Two of these blades make one anticlockwise propeller, 838 mm across with 229 mm of pitch, on a crop-spraying drone; each must lift 66 N at 3,250 rpm. The blade swings on an 8 mm pivot 35 mm from the shaft, in a 7 mm gap between two plates whose ends reach 13 mm past the pivot, with a PTFE washer 0.5 mm thick and 24 mm across on each side, and the neighbouring rotor's blade tips leave room for a radius of 430 mm. It works outdoors in sun, spray and dust, is folded by hand after each job, and is needed 120,000 times a year.

At this volume a twisted blade should come finished from a mould, so I use PA6-GF30, gated at the root so that the glass fibres run along the blade.

The eye is 26 mm across and 6 mm thick, which fills the gap between the washers. With a blade of about 0.105 kg centred near 197 mm radius, the pull is 0.105 × 0.197 × 340² = 2.4 kN. On the eye's net section, (26 - 8.2) × 6 = 107 mm², that is 22 MPa; on the neck just outside the eye, about 86 mm², it is 28 MPa.

The blade is widest, 79 mm seen from above and 83 mm along its sloping chord, at 155 mm radius and narrows to 17 mm at the tip, while the thickness, measured upright, falls from 6 to 1.6 mm.

Nylon untwists at speed, so the outer part is moulded steeper than the pitch asks: 8.5° instead of 5.3° at 392 mm radius. The tip stands about 16 mm high, so the centrifugal pull bends the blade down against its lift. Thrust must be tested with dry and moist blades.

The model, in CadQuery:

```python
"""CCW blade."""

import math
import cadquery as cq

DRAFT = 1.5
SEAT_DRAFT = 0.6
GATE_FLAT = 0.4
PIVOT = 35
PIVOT_D = 8
EYE_D = 26
EYE = 6
PROP_PITCH = 229
EDGE_LAND = 0.8
BLADE_CAMBER = 0.055  # of the chord, for 132 N a rotor at 3,250 rpm
BLADE_ROWS = [(42, 10, -10, 5.4, 0, -1.4), (62, 13, -16, 5.9, 0.25, -1.2), (88, 20, -28, 6, 0.7, -0.5), (118, 26, -45, 6, 1.25, 0), (155, 27, -52, 5.9, 1.45, 0.7), (200, 25, -49, 5.6, 1.55, 2.4),
              (250, 22, -43, 5, 1.6, 5), (300, 19, -36, 4.3, 1.6, 8), (350, 15, -29, 3.5, 1.6, 11), (392, 9, -22, 2.5, 1.6, 14), (419, 1, -16, 1.6, 1.6, 16)]


def tan(degrees):
    return math.tan(math.radians(degrees))


def gate_flat(gate_x, gate_z):
    """The small flat on which a runner is cut off flush"""
    low = gate_x + (gate_z + EYE) * tan(SEAT_DRAFT)
    high = gate_x + (EYE - gate_z) * tan(SEAT_DRAFT)
    return (
        cq.Workplane("XZ")
        .polyline([(-EYE_D, -EYE), (low, -EYE), (gate_x, gate_z), (high, EYE), (-EYE_D, EYE)])
        .close()
        .extrude(EYE_D, both=True)
    )


BLADE_GATE = (GATE_FLAT - EYE_D / 2, BLADE_ROWS[0][5])


def blade_chord(row, share, lift=0):
    """A point of a blade section: share 0 is the leading edge and 1 the trailing edge."""
    radius, lead, trail, _, helix, rise = row
    y = lead + (trail - lead) * share
    return y, rise + y * helix * PROP_PITCH / (2 * math.pi * radius) + lift


def blade_curve(row, side):
    """Poles of a section's back (1), belly (-1) or mean line (0), from the leading edge."""
    _, lead, trail, thickness, helix, _ = row
    swell = thickness - EDGE_LAND
    arch = max(BLADE_CAMBER * (lead - trail) * min(helix, 1), swell / 3) * 4 / 3
    return [blade_chord(row, share, up * arch + side * (EDGE_LAND / 2 + out * swell)) for share, up, out in ((0, 0, 0), (0.08, 0.6, 0.85), (0.55, 1.35, 0.45), (1, 0, 0))]


def blade_section(row):
    back, belly = blade_curve(row, 1), blade_curve(row, -1)[::-1]
    return (
        cq.Workplane("YZ", origin=(row[0] - PIVOT, 0, 0))
        .bezier(back)
        .lineTo(*belly[0])
        .bezier(belly)
        .close()
        .val()
    )


def make_ccw_blade():
    """x runs out from the pivot."""
    blade = cq.Workplane(obj=cq.Solid.makeLoft([blade_section(row) for row in BLADE_ROWS]))

    bore = (PIVOT_D + 0.2) / 2
    parting = BLADE_ROWS[0][5]
    bottom = EYE_D / 2 - (parting + EYE / 2) * tan(DRAFT)
    top = EYE_D / 2 - (EYE / 2 - parting) * tan(DRAFT)
    eye = (
        cq.Workplane("XZ")
        .polyline([(bore, -EYE / 2), (bottom, -EYE / 2), (EYE_D / 2, parting), (top, EYE / 2), (bore, EYE / 2)])
        .close()
        .revolve(360, (0, 0, 0), (0, 1, 0))
        .cut(gate_flat(*BLADE_GATE))
    )
    return blade.union(eye)


result = make_ccw_blade()
```
